This gear drives a fishing reel's pinion and houses the drag that lets it slip on the crank shaft. Heights are from its underside.
- Pinion: hardened steel, 11 teeth, module 0.6, 20 degrees, profile shift +0.4; centres 24.3 mm apart; teeth from 2.1 to 9.6 mm. It slides up by 2.3 mm and must stay in mesh.
- Tooth force: up to 650 N.
- Centre: a bronze bush, 14.54 mm outside, is pressed in and runs on the shaft.
- Drag stack, laid in from above: three linings, 33 mm across and 0.5 mm thick, each with six ears 4 mm wide out to radius 18.2, which this part must drive; between and above them three 33 mm plates, 0.76 mm thick. The lowest plate can't sit below 2.1 mm. On top comes a 28 mm spring.
- Thrust: 1.4 kN, down through the stack; a flat lining under the gear, 22 mm across, bears it, and the underside slips on that.
- Room: radius 22, height 10.0; a fixed 23 mm boss reaches down to 8.1 mm in the middle.
- Grease, some salt. 6,000 a year.

The centres and the pinion settle the teeth: 2 x 24.3 / 0.6 - 11 = 70, with a shift of -0.4. They run from 1.9 to 9.4 mm, so 5 mm still mesh when the pinion is up. At 650 N over 7.3 mm the roots see roughly 370 MPa, so I use 420 stainless, hardened to 50 HRC.

The gear is a cup. Its web is 2 mm thick, which puts the lowest plate at 2.5 mm, clear of its limit. A recess of 33.4 mm holds the stack's 3.8 mm, and six slots 4.3 mm wide drive the ears. Above the stack the cup opens to 37 mm, so the eared linings drop straight in. The rim keeps 1.5 mm under the tooth roots.

Rim, bore and recess are turned in one chucking, to run true. Below the teeth the outside tapers in under the root circle, so the hob can run out. After hardening the bore is ground for the bush.

The part in CadQuery (millimetres):

```python
"""Main gear. Z = 0 is the middle of the reel's spool; the gear's underside is at Z = 29.12."""

from math import acos, cos, degrees, pi, radians, sin, tan
import cadquery as cq


def polar(r, angle):
    return r * cos(radians(angle)), r * sin(radians(angle))


THIN = 0.76
THICK = 1.52
MODULE = 0.6
GEAR_TEETH = 70
SHIFT = 0.4
BACKLASH = 0.06
GEAR_TIP = MODULE * (GEAR_TEETH / 2 + 1 - SHIFT)
LINING, WEB = 0.5, 2
RATCHET_Z = 27.1
GEAR_Z = RATCHET_Z + THICK + LINING
TEETH_Z = 31
GEAR_TOP = 38.5
BUSH_D = 14.5
DRAG_R = 16.5
EAR_R = 18.2
EAR_W = 4
EARS = 6
STACK = [GEAR_Z + WEB + k * (LINING + THIN) for k in range(3)]  # undersides of the friction washers, whose ears turn with the gear
DISC_Z = STACK[2] + LINING + THIN
GEAR_OUT = [(17.6, GEAR_Z), (19.6, TEETH_Z), (GEAR_TIP + 0.1, TEETH_Z), (GEAR_TIP + 0.1, GEAR_TOP)]
GEAR_IN = [(BUSH_D / 2, GEAR_Z), (BUSH_D / 2, STACK[0]), (DRAG_R + 0.2, STACK[0]), (DRAG_R + 0.2, DISC_Z), (EAR_R + 0.3, DISC_Z), (EAR_R + 0.3, GEAR_TOP)]


def toothed(plane, teeth, shift):
    """Involute spur teeth, 20 degrees, with one tooth on +X."""
    pitch, press = MODULE * teeth / 2, radians(20)
    base, tip, root = pitch * cos(press), pitch + MODULE * (1 + shift), pitch - MODULE * (1.25 - shift)
    start = max(base, root)
    middle = (start + tip) / 2

    def half(r):
        roll = acos(base / r)
        return degrees((pi / 2 + 2 * shift * tan(press) - BACKLASH / MODULE) / teeth + tan(press) - press - tan(roll) + roll)

    step = 360 / teeth
    outline = plane.moveTo(*polar(start, -half(start)))
    for k in range(teeth):
        a = k * step
        outline = (
            outline
            .threePointArc(polar(middle, a - half(middle)), polar(tip, a - half(tip)))
            .threePointArc(polar(tip, a), polar(tip, a + half(tip)))
            .threePointArc(polar(middle, a + half(middle)), polar(start, a + half(start)))
            .threePointArc(polar(root, a + step / 2), polar(start, a + step - half(start)))
        )
    return outline.close()


teeth = toothed(cq.Workplane("XY", origin=(0, 0, GEAR_Z)), GEAR_TEETH, -SHIFT).extrude(GEAR_TOP - GEAR_Z)

ear_slots = (
    cq.Workplane("XY", origin=(0, 0, STACK[0]))
    .polarArray(EAR_R - 3, 0, 360, EARS)
    .rect(6.4, EAR_W + 0.3)
    .extrude(DISC_Z - STACK[0])
    .edges("|Z")
    .fillet(1.3)
)

result = (
    cq.Workplane("XZ")
    .polyline(GEAR_OUT + GEAR_IN[::-1])
    .close()
    .revolve(360, (0, 0, 0), (0, 1, 0))
    .intersect(teeth)
    .cut(ear_slots)
)
```
